In a ball feeder, volleyballs climb inside an upright steel tube while a wire cage slides up and down round it. This part holds the tube near its foot. Datum: the tube's axis; x points to the right-hand post, angles count from x.

- Ball tube: 222 mm outside diameter, to be welded in.
- Two 30 mm square posts, inner faces at x = ±190.5, centred 8 mm in front of the axis.
- Four upright 6 mm rods at radius 141, at 30°, 150°, 210° and 330°, standing on the chassis and fixed to a roof above.
- The cage's four upright rails, 14 mm square, stand at radius 122, in line with these rods. They must pass, and so must the sliders on the two rods at 30° and 150°: 30 mm wide, from radius 115 to 143.
- Two pawls swing up through this level at 0° and 180°, between radius 110 and 130.
- An energy chain passes outside; its nearest corner is at radius 155, and beside the right-hand post it comes within 22 mm in front of the axis.
- Balls drag the tube up or down with up to 300 N.

300 a year, indoors.

The seat must grip the tube yet stay open on both sides, where sliders and pawls pass. I make it a flat plate, laser-cut from 4 mm S235, because tube, posts and rods are steel and are welded to it.

A disc of 304 mm stays 3 mm inside the energy chain. A 24 mm wide bar runs across it to the posts at ±190.5. The 222 mm bore fits the tube. From it, two 90° sectors are cut away at left and right, out to radius 144. That clears the rails, the sliders at 143 and the pawls, and leaves the tube held by two broad lobes, front and back.

The outer edge of each cut touches the rods' outer sides, so the rods weld to it and take the load down. What remains there is a strip 8 mm wide. Each of four strips carries 75 N over about 39 mm from lobe to rod: 75 × 39 / (8 × 4² / 6) = 137 MPa, safe for S235.

The model, in build123d:

```python
"""Tube seat."""

import math
from build123d import *

CABINET = [(-222, 689), (-222, 428), (-114, 325), (114, 325), (222, 428), (222, 689)]
POST = 30
PANEL_T = 1.5
PANEL_X = CABINET[-1][0] - PANEL_T
ROD_D = 6
ROD_R = 141
RING_T = 4
GUIDE_RING_R = 152
BORE_R = 110
BORE_WALL = 1
UP = (Align.CENTER, Align.CENTER, Align.MIN)


def sin(degrees):
    return math.sin(math.radians(degrees))


def tan(degrees):
    return math.tan(math.radians(degrees))


def radius_of(corner):
    return corner[2] if len(corner) > 2 else 0


def run(points, radii, closed=False):
    """Straights through the points, with an arc in each corner that has a radius."""
    points, edges, stops = [Vector(p) for p in points], [], []
    for k, (p, r) in enumerate(zip(points, radii)):
        if not r:
            stops.append((p, None, p))
            continue
        a, b = (points[k - 1] - p).normalized(), (points[(k + 1) % len(points)] - p).normalized()
        half = a.get_angle(b) / 2
        stops.append((p + a * (r / tan(half)), p + (a + b).normalized() * (r / sin(half) - r), p + b * (r / tan(half))))
    for k, (first, middle, last) in enumerate(stops):
        if middle is not None:
            edges.append(Edge.make_three_point_arc(first, middle, last))
        following = stops[(k + 1) % len(stops)][0]
        if (closed or k + 1 < len(stops)) and (following - last).length > 1e-5:
            edges.append(Edge.make_line(last, following))
    return Wire(edges)


def outline(corners, plane=Plane.XY):
    """The face inside an outline, looking along the plane's normal."""
    face = Face(run([c[:2] for c in corners], [radius_of(c) for c in corners], closed=True))
    return plane * (face if face.normal_at().Z > 0 else -face)


def oblong(a0, a1, b0, b1, r=0):
    return [(a0, b0, r), (a1, b0, r), (a1, b1, r), (a0, b1, r)]


def holes(points, d):
    """Through holes along z."""
    with Locations(*points):
        Hole(d / 2)


def rod(d, z0, z1, mode=Mode.ADD):
    with Locations((0, 0, z0)):
        Cylinder(d / 2, z1 - z0, align=UP, mode=mode)


def block(x0, x1, y0, y1, z0, z1, r=0, mode=Mode.ADD):
    extrude(outline(oblong(x0, x1, y0, y1, r), Plane.XY.offset(z0)), z1 - z0, mode=mode)


def guide_ring():
    rod(2 * GUIDE_RING_R, 0, RING_T)
    block(POST - PANEL_X, PANEL_X - POST, -12, 12, 0, RING_T)


def fan(r, start, end, z0, z1):
    """Cuts a sector away."""
    with Locations(Pos(0, 0, z0) * Rot(0, 0, start)):
        Cylinder(r, z1 - z0, end - start, align=None, mode=Mode.SUBTRACT)


with BuildPart() as seat:
    guide_ring()
    holes([(0, 0)], 2 * (BORE_R + BORE_WALL))
    for side in (0, 180):  # rails, sliders and pawls pass
        fan(ROD_R + ROD_D / 2, side - 45, side + 45, 0, RING_T)

result = seat.part
```
